Design the piece that the hand holds on a small cranked automaton. It turns freely on a fixed 10 mm pin that stands 32 mm from the handwheel's axis. Along the pin, 32.8 mm is free between a 16 mm shoulder at the inner end and a 13.5 mm cap at the outer end. The shoulder stands 12 mm off the handwheel's face.

The handwheel has teeth on its rim, and their tips are 39 mm from its axis. Fingers must not slide down on to them. Pupils and adults use it indoors at about a turn a second, with 1.6 N at most in normal use and 4.7 N when somebody forces it. Quantity: 30 a year.

Fingers slide inward along a handle, so the inner end needs a stop. A guard 24 mm across and 2 mm thick does this. The tooth tips come 39 − 32 = 7 mm outside the pin's axis, and the guard's 12 mm radius covers them by 5 mm. From the guard, a 45° flare runs into the 16 mm body, which leaves no sharp inner corner against the hand.

The grip is 32 mm long, so 0.8 mm of the space on the pin remains as end play. Its bore is 10.3 mm, a free running fit on the pin, with a lead-in at each end.

It is printed in PLA, standing on its guard. The bore is then upright and comes out round, and nothing needs support, as the shape only narrows above the small chamfer at its foot. The outer rims have 0.8 mm chamfers for the hand.

CAD program (build123d, mm):

```python
"""Grip. Turns on its pin; the guard at its inner end flares into it."""

from build123d import *

RUN = 0.3  # a running bore over its pin
LEAD = 0.4  # lead-in chamfer of bores and pins
GRIP_D = 16
GRIP_L = 32
GRIP_PIN_D = 10
GUARD_D = 24
GUARD_T = 2


def disc(d):
    with BuildSketch() as section:
        Circle(d / 2)
    return section.sketch


def bore(section, at, z0, z1, mouths=(0, 1)):
    """What a bore takes away between two heights, with a lead-in at the lower (0) and the upper (1) mouth."""
    with BuildPart() as tool:
        extrude(Pos(*at, z0) * section, amount=z1 - z0)
        if 0 in mouths:
            extrude(Pos(*at, z0 + LEAD) * section, amount=LEAD, dir=(0, 0, -1), taper=-45)
        if 1 in mouths:
            extrude(Pos(*at, z1 - LEAD) * section, amount=LEAD, taper=-45)
    return tool.part


with BuildPart() as part:
    with BuildSketch(Plane.XZ):
        Polygon((0, 0), (GUARD_D / 2, 0), (GUARD_D / 2, GUARD_T), (GRIP_D / 2, GUARD_T + (GUARD_D - GRIP_D) / 2), (GRIP_D / 2, GRIP_L), (0, GRIP_L), align=None)
    revolve(axis=Axis.Z)
    rims = part.edges().filter_by(GeomType.CIRCLE).sort_by(Axis.Z)
    chamfer([rims[0], rims[-1]], 2 * LEAD)
    add(bore(disc(GRIP_PIN_D + RUN), (0, 0), 0, GRIP_L), mode=Mode.SUBTRACT)

result = part.part
```
